- Closes a service window in the forearm box of a wearable robot. Behind it runs a toothed belt, which is fitted and felt for tension through the window.
- The recess in the box is an oval with round ends, 54 × 22 mm, and its floor lies 3 mm below the flat of the outer skin. The box's corner, rounded with 14 mm, runs into one long side of the recess; the skin falls away there, by up to 1.3 mm at the recess's edge.
- The opening in that floor is 51 × 19 mm, so a ledge 1.5 mm wide runs all round.
- The panel must stay below the skin, so that sleeves don't catch it, and must come off for service without damage to the box.
- A thumb may press on it with 30 N.
- 100 a year; indoors, next to painted plastic covers.

All this panel has to do is lie on a narrow ledge and survive a thumb. I print it in PA12 powder and paint it to go with the covers around it.

The base is a 1 mm plate, 53.5 × 21.5 mm, with 0.25 mm of gap to the recess all round. Its rim covers 1.25 mm of the ledge, enough for a line of adhesive tape. Screws would need bosses that the ledge has no width for, and tape peels when the belt needs attention. But a closed plate would give nothing to lift it by, and a blade in the 0.25 mm gap would lever on the box's painted edge. So a 2.5 mm hole for a wire hook goes through the bare end of the plate, on the middle line and 3.75 mm in from the tip.

On the plate stands a second layer, 33 × 19 mm and 0.5 mm thick, set toward one end. The top is then 1.5 mm below the flat of the skin. The box's rounded corner asks for that much: the skin falls away by 0.7 mm at the layer's edge, and the tape under the rim takes up 0.1 mm, which leaves 0.7 mm. A layer of 1.2 mm would have only 0.1 mm there before the tape and nothing after it, so a sleeve could catch.

The bare 1 mm plate is the weak part. Only 18 mm of its length lie over the opening, held by the ledge on both sides and round the end. I take the worse case of a long 1 mm plate on the 19 mm span, with the 30 N on a circle of 5 mm radius under the thumb. The bending is then 30 / 4π × (1.4 × ln(2 × 19 / 5π) + 1) = 5.3 N mm on each millimetre of width, which has 1/6 mm³, or 32 MPa. The hook's hole doubles the stress at its edge, but it lies 2.5 mm from the ledge, where the thumb bends the plate only half as much, with 2.7 N mm at most. That makes 2 × 2.7 × 6 = 32 MPa again. PA12 stands about 45.

The part in build123d (millimetres):

```python
"""Window panel."""

import math
from functools import cache
from build123d import *

SIDE_VIEW = Plane.XZ  # sketches in x and z, extruded along y
WINDOW = (54, 22)
WINDOW_PAD = 36
HOOK_HOLE = (2.5, -23)  # diameter and place on the middle line; a wire hook lifts the panel by it


def wrap(*discs):
    """The taut outline round discs (x, y, r), given anticlockwise."""
    ways = [math.atan2(b[1] - a[1], b[0] - a[0]) - math.acos((a[2] - b[2]) / math.dist(a[:2], b[:2])) for a, b in zip(discs, [*discs[1:], discs[0]])]
    on = lambda d, t: Vector(d[0] + d[2] * math.cos(t), d[1] + d[2] * math.sin(t))
    edges = []
    for k, d in enumerate(discs):
        turn = (ways[k] - ways[k - 1]) % math.tau
        edges += [Edge.make_three_point_arc(on(d, ways[k - 1]), on(d, ways[k - 1] + turn / 2), on(d, ways[k])), Edge.make_line(on(d, ways[k]), on(discs[(k + 1) % len(discs)], ways[k]))]
    return Face(Wire(edges))


def slab(face, start, end, axis="z"):
    """A sketch drawn out along an axis. Its own x and y are x, y (along z), x, z (along y) or y, z (along x)."""
    plane, way = {"z": (Plane.XY, (0, 0, 1)), "y": (SIDE_VIEW, (0, 1, 0)), "x": (Plane.YZ, (1, 0, 0))}[axis]
    return Solid.extrude((plane * face).translate(Vector(way) * start), Vector(way) * (end - start))


def window_shape(grow, long=WINDOW[0]):
    r, end = WINDOW[1] / 2, (WINDOW[0] - WINDOW[1]) / 2
    return wrap((end - long + 2 * r, 0, r + grow), (end, 0, r + grow))


@cache
def make_window_panel():
    """Closes the window through which the belt is slipped on and its tension is felt."""
    with BuildPart() as panel:
        add([slab(window_shape(-0.25), -3, -2), slab(window_shape(-1.5, WINDOW_PAD), -2, -1.5)])  # low enough for the box's rounded corner
        with Locations((HOOK_HOLE[1], 0)):
            Hole(HOOK_HOLE[0] / 2)
    return panel.part


result = make_window_panel()
```
